A gear case has a sheet cover that stands 34 mm off an aluminium plate, and this part supports it in the front corner, at two heights. It meets three neighbours, each with an M4 screw: the plate, the cover's side and the cover's front sheet. The front screw enters 25 mm out from the plate. The other two lie on one line, 6 mm behind the front sheet's inner face and 12 mm above the front screw.

A gear of 118 mm diameter turns close by; its axis is 66 mm behind the front sheet and, at the nearer place, 36 mm below the front screw. Crews lift the unit by a handle on the cover, with up to 300 N. Two per machine make 400 a year.

Three screws from three directions need a solid block more than a bracket. I saw it from 6061 flat bar, 12 × 40 mm, in lengths of 22 mm. The bar's width lies across the gap between plate and cover. Stock bar doesn't come 34 mm wide and its edges are nearly sharp, so both end faces are milled to 34 mm over all and their long edges rounded to 2.5 mm.

Both end faces are tapped M4, 10 mm deep, and the drilled holes stop about 10 mm short of each other. The front screw has a tapped hole through the full 12 mm. It lies 12 mm below the others, so the threads never meet. The height of 22 mm leaves 5 mm from each hole's centre to the edge. With 12 mm of depth, the block's nearest corner stays more than 3 mm from the gear's tips.

The part in CadQuery (millimetres):

```python
"""Cover post. Lies in the gear cover's front corner; its z runs from the gear plate to the cover."""

import cadquery as cq

PITCH = {3: 0.5, 4: 0.7, 5: 0.8, 6: 1, 8: 1.25, 10: 1.5, 12: 1.75, 14: 2, 20: 2.5}
LIFT_LEFT = -169
GEAR_PLATE_X = -135
COVER_POST = (12, 22)
COVER_POST_R = 2.5
COVER_POST_HOLES = 12
COVER_FRONT_XS = (-160, -130)


def tapped(d, depth):
    """A blind tapped hole from z = 0 downward, drilled three pitches deeper."""
    core, floor = (d - PITCH[d]) / 2, -depth - 3 * PITCH[d]
    drilled = cq.Workplane("XY").circle(core).extrude(floor)
    return cq.Workplane("XY").circle(d / 2).extrude(-depth).union(drilled)


length = GEAR_PLATE_X - LIFT_LEFT
post = (
    cq.Workplane("XY")
    .box(*COVER_POST, length, centered=(True, True, False))
    .edges("|Y")
    .fillet(COVER_POST_R)
)

hole = tapped(4, 10)
post = post.cut(hole.rotate((0, 0, 0), (1, 0, 0), 180).translate((0, COVER_POST_HOLES / 2, 0)))
post = post.cut(hole.translate((0, COVER_POST_HOLES / 2, length)))

cross_hole = (
    cq.Workplane("YZ", origin=(0, -COVER_POST_HOLES / 2, GEAR_PLATE_X - COVER_FRONT_XS[0]))
    .circle(2)
    .extrude(COVER_POST[0], both=True)
)
post = post.cut(cross_hole)

result = post
```
